Beside a robot's shoulder bearing, a loop of cables and air tubes curls and uncurls as the joint swings ±120°. Something smooth must stand between the loop and the bearing.

- The aluminium housing has a Ø90 H7 bore. The bearing (70 × 90 × 10) leaves the last 2.5 mm of it free, up to the housing's face, where the bore has a 0.5 chamfer.
- The bearing's inner ring and its steel journal turn. The journal ends level with the bearing and has a Ø63 bore.
- A cable saddle turns inside that bore, sweeping to R26 and standing out past the housing's face.
- The lines leave the saddle and lie against the housing's face.
- The guard has to stay put without tools or upkeep, and come out if the bearing is changed.

Quantity: 400 a year.

The loop only rubs here, so this can be a ring with no fasteners. I turn it from 6061 aluminium. It matches the housing's expansion, so the press fit stays the same hot or cold.

It is 2 thick. Pressed in flush with the housing's face, it leaves 0.5 to the turning bearing ring and journal. The outside has 0.09 interference in the Ø90 bore.

The hole is Ø63, the same as the journal's bore, so the ring hides the bearing and the journal's end without narrowing the way for the lines. It clears the saddle's R26 sweep by more than 5.

The outer edge of the hole is where the lines slide. I ease it with two bevels from R34.5 down to the bore, and tumble the ring, so that no sharp corner meets a cable sheath.

A plain ring couldn't be drawn out for a change of bearing: it sits flush, its hole is no wider than the journal's, and the 0.5 behind it is too thin for a puller's claw. So I tap two M3 holes through it, opposite each other at R40, and two screws pull it. They are countersunk 0.3 on the outer face, where the lines slide. The pull may bend so thin a ring, so a new one goes in with the new bearing.

The part in build123d (millimetres):

```python
"""J2 bearing guard. z = 0 faces the bearing and goes in first; z = 2 ends flush with the housing's face, toward the cables."""

import math
from build123d import *

LEAD_IN = 0.5  # chamfer at seats and spigots
J2_BEARING, J3_BEARING, J5_BEARING = (70, 90, 10), (50, 65, 7), (30, 37, 4)  # 6814, 6810, 6706: they float, as the reducers take the thrust
GUARD_THICK = 2
GUARD_PRESS = 0.09
PULL_D, PULL_R, PULL_SINK = 3, 40, 0.3  # two M3 holes to pull the guard by, drawn at the thread's major diameter; their distance from the axis, and their countersink toward the cables
STUB_WALL = {J2_BEARING: 3.5, J3_BEARING: 3, J5_BEARING: 3}


def hub_profile(r, z0, z1, edge=LEAD_IN):
    """An outside diameter from z0 up to z1 with a chamfer at z1."""
    return [(r, z0), (r, z1 - edge), (r - edge, z1)]


J2_STUB_R = J2_BEARING[0] / 2 - STUB_WALL[J2_BEARING]
GUARD = [(J2_STUB_R, 0), *hub_profile((J2_BEARING[1] + GUARD_PRESS) / 2, 0, GUARD_THICK, 0.2), (J2_STUB_R + 3, GUARD_THICK), (J2_STUB_R + 0.5, GUARD_THICK - 0.7), (J2_STUB_R, GUARD_THICK - 1.3)]
profile = GUARD

with BuildPart() as part:
    with BuildSketch(Plane.XZ):
        with BuildLine():
            Polyline(*[p for p, before in zip(profile, [profile[-1], *profile]) if math.dist(p, before) > 0.001], close=True)
        make_face()
    revolve(axis=Axis.Z)
    with Locations((PULL_R, 0, GUARD_THICK), (-PULL_R, 0, GUARD_THICK)):
        CounterSinkHole(PULL_D / 2, PULL_D / 2 + PULL_SINK, depth=2 * GUARD_THICK, counter_sink_angle=90)

result = part.solid()
```
